Cam plate for a spring-driven switch, 6,000 a year: each switch has two, turning together on one bronze bush, 20.04 mm outside and 20 mm long.

Both plates carry a 10 mm pin, 36 mm from the bush's axis. A compression spring loads the pin with up to 443 N. If the mechanism is blocked, the operator can put 130 N x 142 mm = 18.5 Nm on it.

One of the two plates also works a locking hook, 3.04 mm thick, in its own plane. The hook's nose has a 5 mm radius. At OFF it rests 24 mm from the axis, 98 degrees anticlockwise from the pin. The cam turns 114 degrees clockwise to ON. Within the first 22 degrees it must push the nose 6 mm outward, then hold it there to the end of the turn. Back at OFF the nose must return. Dry indoor rooms.

The plate has three features to place about one axis: a bush, a pin and a lobe. It is laser cut from 3.04 mm S355, the hook's own thickness, so lobe and nose meet over their full width. The bush hole is drilled and reamed to 20 mm for a press fit, and the plate is zinc plated.

Round the bush the profile is a 24 mm radius, where the nose rests at OFF. The lobe climbs to 30 mm between 5 and 22 degrees past the nose, which gives the 6 mm push. It then stays at 30 mm until 8 degrees beyond the nose's place at ON, so the hook can't drop back early.

A 19 mm wide arm carries the pin. Blocked, the pin sees 18.5 Nm / 36 mm = 513 N. If one plate took it all, the arm would see 513 N x 12 mm / 183 mm3 = 34 MPa where it leaves the 24 mm radius.

Only one lobe works, but with both plates alike there is one part to cut and no wrong one to fit.

The part in OpenSCAD (millimetres):

```openscad
// Cam.

$fn = 96;

PLATE = 3.04;
SWING = 72;
FLIGHT = 42;
DEAD_CENTRE = 108;
WIND_UP = 64;
CAM_SWING = SWING + FLIGHT;
CAM_OFF = DEAD_CENTRE + WIND_UP;
CAM_R = 24;
LOBE_R = 30;
PIN_R = 36;
PIN = 10;
BEARING = 20;
ROD_SHOULDER = 10;

nose = 270 - CAM_OFF;

function turned(r, angle) = r * [cos(angle), sin(angle)];

function arc(r, start, sweep, steps = 40) =
    [for (i = [0 : steps]) turned(r, start + sweep * i / steps)];

module circles(places, d) {
    for (place = places)
        translate(place)
            circle(d = d);
}

module lobe() {
    dwell = arc(LOBE_R, nose + 22, CAM_SWING - 14);
    polygon(concat(dwell, [[0, 0], turned(CAM_R, nose + 5)]));
}

module cam() {
    linear_extrude(PLATE)
        difference() {
            union() {
                lobe();
                circle(CAM_R);
                hull()
                    circles([[0, 0], [PIN_R, 0]], 2 * ROD_SHOULDER - 1);
            }
            circles([[0, 0]], BEARING);
            circles([[PIN_R, 0]], PIN + 0.1);
        }
}

cam();
```
